Please design the bar that carries a reel mower's fixed knife and lets it yield to twigs. Positions are (back, up) from the knife's edge, in mm.

The knife lies underneath, its top face at 0.2 up. It is 457 wide and has eight 5.2 holes at 31 back, 61 apart. The reel's axis is at (−8.8, 72), radius 72.5. The side plates' inner faces are 512 apart. The bar rocks on 10.9 shoulders at (8, 28). Under a tab on each plate, at 240 from the middle, a 200 N spring on an 8 mm pin presses down at 30 back, and an M6 adjusting bolt hangs at 58 back. The tabs' undersides are at 39.2 up, from 22 to 68 back. The bar should stop against them after yielding 5 degrees.

Clippings must fly up over a 50 mm roller, whose centre rises as high as (185, −12). The cut presses with 70 N. Yearly need: 30,000.

One stamping of 3 mm S235 does all the jobs: knife seat, pivots, spring seats and deflector. It is bent, then powder coated with the working faces masked.

The seat starts 20 mm behind the edge. There its top corner clears the reel by 2 mm; at 12 mm back it would hit the blades. Behind the seat the sheet turns up by 40 degrees into an 86 mm lip. This throws clippings over the roller and stiffens the long span, which as a flat strip would bend far more under the cut.

Wings at both ends carry the spring pins and the 6.6 mm holes for the adjusting bolts, then turn up into ears with 11 mm pivot holes. These are drilled after bending so that they line up. Each ear has 0.3 mm to its plate, and its upper edge is sloped to meet the tab flat at 5 degrees. Slots 4 mm wide part the lip from the wings so that both bends form cleanly.

The model, in OpenSCAD:

```openscad
// Cutter bar.

$fn = 96;
eps = 0.01;

CUT_W = 457;
KNIFE_HOLE = 5.2;
KNIFE_YIELD = 5;
KNIFE_STEP = 0.2;
KNIFE_RIVETS = [for (k = [0:7]) [31, 61 * (k - 3.5)]];
BAR_FRONT = 20;
WING_END = 68;
LIP_AT = 52;
LIP_L = 86;
LIP_ANGLE = 40;
RELIEF_W = 4;
EAR = [8, 28];
EAR_R = 11.5;
EAR_HOLE = 11;
ADJUST_AT = 58;
PIN_D = 8;
SPRING_X = 240;
SPRING_AT = 30;
SPRING_L = 36;
T = 3;
PLATE_X = 256;
PLAY = 0.3;
BAR_TOP = KNIFE_STEP + T;
TAB_UNDER = BAR_TOP + SPRING_L;
BOLT_HOLE = 6.6;

low = BAR_TOP - T / 2;
ear_x = PLATE_X - PLAY - T / 2;
knee = BAR_TOP + T;

function polar(r, angle) = r * [cos(angle), sin(angle)];
function unit(v) = v / norm(v);

// The arc of radius r that rounds corner p between its neighbours a and b.
function corner(a, p, b, r) =
    r == 0 ? [p] :
    let (
        u = unit(a - p),
        v = unit(b - p),
        half = acos(u * v) / 2,
        centre = p + unit(u + v) * r / sin(half),
        start = p + u * r / tan(half) - centre,
        from = atan2(start.y, start.x),
        sweep = sign(cross(p - a, b - p)) * (180 - 2 * half),
        n = ceil(abs(sweep) * $fn / 360)
    )
    [for (i = [0:n]) centre + polar(r, from + sweep * i / n)];

// A plate inside the corners, each rounded by its radius, centred on XY.
module outline(points, radii, width) {
    n = len(points);
    linear_extrude(width, center = true)
        polygon([
            for (i = [0:n - 1])
                each corner(points[(i + n - 1) % n], points[i], points[(i + 1) % n], radii[i])
        ]);
}

// Cuts a shape, drawn in x and z, up through the bar.
module through_bar() {
    rotate([-90, 0, 0])
        linear_extrude(knee)
            children();
}

// wings, turned up into ears
module wings() {
    outer = ear_x + T / 2;
    inner = ear_x - T / 2;
    top = knee + eps; // runs into the ears
    translate([(BAR_FRONT + WING_END) / 2, 0, 0])
        rotate([0, -90, 0])
            outline(
                [
                    [-outer, top], [-outer, KNIFE_STEP], [outer, KNIFE_STEP], [outer, top],
                    [inner, top], [inner, BAR_TOP], [-inner, BAR_TOP], [-inner, top]
                ],
                [0, 2 * T, 2 * T, 0, 0, T, T, 0],
                WING_END - BAR_FRONT
            );
}

// reliefs beside the lip
module reliefs() {
    relief_x = LIP_AT + 16;
    relief_z = (CUT_W - RELIEF_W) / 2;
    through_bar() {
        translate([relief_x, 0])
            square([40, CUT_W - RELIEF_W], center = true);
        for (z = [relief_z, -relief_z])
            hull()
                for (x = [-1, 1] * (46 - RELIEF_W) / 2)
                    translate([relief_x + x, z])
                        circle(d = RELIEF_W);
    }
}

// knife seat, and the lip that throws the clippings over the roller
module seat_and_lip() {
    lip = [LIP_AT, low];
    tip = lip + polar(LIP_L, LIP_ANGLE);
    mitre = polar(T / 2 / cos(LIP_ANGLE / 2), 90 + LIP_ANGLE / 2);
    side = polar(T / 2, 90 + LIP_ANGLE);
    outline(
        [[BAR_FRONT, KNIFE_STEP], lip - mitre, tip - side, tip + side, lip + mitre, [BAR_FRONT, BAR_TOP]],
        [0, 2 * T, 0, 0, T, 0],
        CUT_W - 2 * RELIEF_W
    );
}

module ear() {
    ledge = [
        for (x = [WING_END, EAR.x - EAR_R - 1])
            EAR + polar(x - EAR.x, -KNIFE_YIELD) + polar(TAB_UNDER - EAR.y, 90 - KNIFE_YIELD)
    ]; // stops under the spring's tab
    difference() {
        outline(
            [
                [BAR_FRONT, knee], [WING_END, knee], each ledge,
                EAR + [-EAR_R, -7], [BAR_FRONT, knee + T]
            ],
            [0, 0, 3, 10, 10, 3],
            T
        );
        translate([EAR.x, EAR.y, 0])
            cylinder(d = EAR_HOLE, h = T + 2 * eps, center = true);
    }
}

module holes(places, d) {
    through_bar()
        for (p = places)
            translate(p)
                circle(d = d);
}

module cutter_bar() {
    difference() {
        union() {
            difference() {
                wings();
                reliefs();
            }
            seat_and_lip();
            for (z = [ear_x, -ear_x])
                translate([0, 0, z])
                    ear();
        }

        // the bar lifts off the bolts' heads as the knife gives, and seats on them again
        holes(KNIFE_RIVETS, KNIFE_HOLE);
        holes([for (z = [SPRING_X, -SPRING_X]) [SPRING_AT, z]], PIN_D - 0.05);
        holes([for (z = [SPRING_X, -SPRING_X]) [ADJUST_AT, z]], BOLT_HOLE);
    }
}

cutter_bar();
```
